The drives and controls of a driverless carrier are to be wired on the bench and dropped in as one. Design what they are mounted on; 200 a year. Datum: the vehicle's middle.

- Room: x -630 to -82, y ±176. Six M6 spacers, 22 mm high, at x -599, -255, -98 and y ±158.
- Units, 8 kg together, have two feet each for M4, at these x pairs:
  - -238/-110: y ±120
  - -374/-270: y ±24, ±72, ±132
  - -238/-180: y 0
  - -163/-99: y -38, 13, 58
  - -587/-519: y 103
  - -492/-404: y 151
  - -504/-392: y -82, 68
- Circuit board: M3 at x -597, -523 and y -141, -66, 9.
- A charging coil lies 4 mm below, and its stray field reaches this part. The drives give off heat through their feet.
- No access from underneath once wired.

All units stand on one level, so a flat plate is enough. It is laser-cut from 4 mm 5052, then drilled and tapped. Aluminium suits both neighbours: it spreads the drives' heat, and the coil's stray field heats it less than it would heat steel.

The plate is 522 x 336 mm. That leaves 8 mm to each side wall, and 20 and 6 mm at the ends, for lowering it with its wiring on. The corners have a 6 mm radius.

At 4 mm thick it holds nearly six turns of M4, so every unit is screwed from above, without nuts that nobody could reach. The circuit board's spacers go into M3 threads in the same way. Six 6.6 mm holes take the M6 screws into the spacers. The middle pair stands at x -255, among the drives, so the plate is not left to span its full length with 8 kg on it.

CAD program (build123d, mm):

```python
"""Electronics plate."""

from build123d import *

PLATE_X0 = -610
PLATE_X1 = -88
PLATE_W = 336
PLATE_T = 4
PILLARS = [(x, y) for x in (-599, -255, -98) for y in (-158, 158)]
FOOT = 12
WHEEL_DRIVE_SIZE, WHEEL_DRIVES = (140, 64, 100), [(-174, -120), (-174, 120)]
LIFT_DRIVE_SIZE, LIFT_DRIVES = (116, 40, 80), [(-322, y) for y in (-72, -24, 24, 72)]
BLOCK_SIZE, BLOCK_AT = (70, 156, 36), (-209, 0)
CONTACTOR_SIZE, CONTACTOR_AT = (76, 64, 62), (-131, -38)
FUSE_SIZE, FUSE_AT = (76, 50, 32), (-131, 58)
CHARGE_FUSE_SIZE, CHARGE_FUSE_AT = (76, 30, 28), (-131, 13)
CHOPPER_SIZE, CHOPPER_AT = (80, 104, 60), (-553, 103)
RELAY_SIZE, RELAY_AT = (100, 28, 30), (-448, 151)
CONVERTER_SIZE, CONVERTER_AT = (116, 62, 46), (-322, -132)
RADIO_SIZE, RADIO_AT = (116, 62, 40), (-322, 132)
COMPUTER_SIZE, COMPUTER_AT = (124, 160, 62), (-448, -82)
SAFETY_SIZE, SAFETY_AT = (124, 130, 96), (-448, 68)
BOARD_L = 84
BOARD_W = 160
BOARD_AT = (-560, -66)
BOARD_HOLES = [(x * (BOARD_L / 2 - 5), y * (BOARD_W / 2 - 5)) for x in (-1, 1) for y in (-1, 0, 1)]
CLEAR = {3: 3.4, 4: 4.5, 5: 5.5, 6: 6.6, 8: 9, 10: 11}
BASE = (Align.CENTER, Align.CENTER, Align.MIN)
CENTRE = [(0, 0)]


def on(place, spots):
    """Spots of a placed unit, seen from above."""
    return [tuple((place * Pos(x, y)).position)[:2] for x, y in spots]


def feet(size):
    return [(-(size[0] - FOOT) / 2, 0), ((size[0] - FOOT) / 2, 0)]


PLATE_FEET = [spot for size, places in ((WHEEL_DRIVE_SIZE, WHEEL_DRIVES), (LIFT_DRIVE_SIZE, LIFT_DRIVES), (BLOCK_SIZE, [BLOCK_AT]), (CONTACTOR_SIZE, [CONTACTOR_AT]),
                                        (FUSE_SIZE, [FUSE_AT]), (CONVERTER_SIZE, [CONVERTER_AT]), (RADIO_SIZE, [RADIO_AT]), (COMPUTER_SIZE, [COMPUTER_AT]), (SAFETY_SIZE, [SAFETY_AT]),
                                        (CHARGE_FUSE_SIZE, [CHARGE_FUSE_AT]), (CHOPPER_SIZE, [CHOPPER_AT]), (RELAY_SIZE, [RELAY_AT]))
              for at in places for spot in on(Pos(*at), feet(size))]
BOARD_FEET = on(Pos(*BOARD_AT), BOARD_HOLES)


def boss(d, z0, z1, at=CENTRE, plane=Plane.XY, mode=Mode.ADD):
    with Locations(plane.offset(min(z0, z1))), Locations(*at):
        Cylinder(d / 2, abs(z1 - z0), align=BASE, mode=mode)


def bore(d, z0, z1, at=CENTRE, plane=Plane.XY):
    boss(d, z0, z1, at, plane, Mode.SUBTRACT)


def block(length, width, z0, z1, at=CENTRE, plane=Plane.XY, r=0, mode=Mode.ADD):
    with BuildSketch(plane.offset(z0)) as outline:
        with Locations(*at):
            RectangleRounded(length, width, r) if r else Rectangle(length, width)
    extrude(outline.sketch, amount=z1 - z0, mode=mode)


with BuildPart() as part:
    block(PLATE_X1 - PLATE_X0, PLATE_W, -PLATE_T, 0, [((PLATE_X0 + PLATE_X1) / 2, 0)], r=6)
    bore(CLEAR[6], -PLATE_T, 0, PILLARS)
    bore(4, -PLATE_T, 0, PLATE_FEET)
    bore(3, -PLATE_T, 0, BOARD_FEET)

result = part.part
```
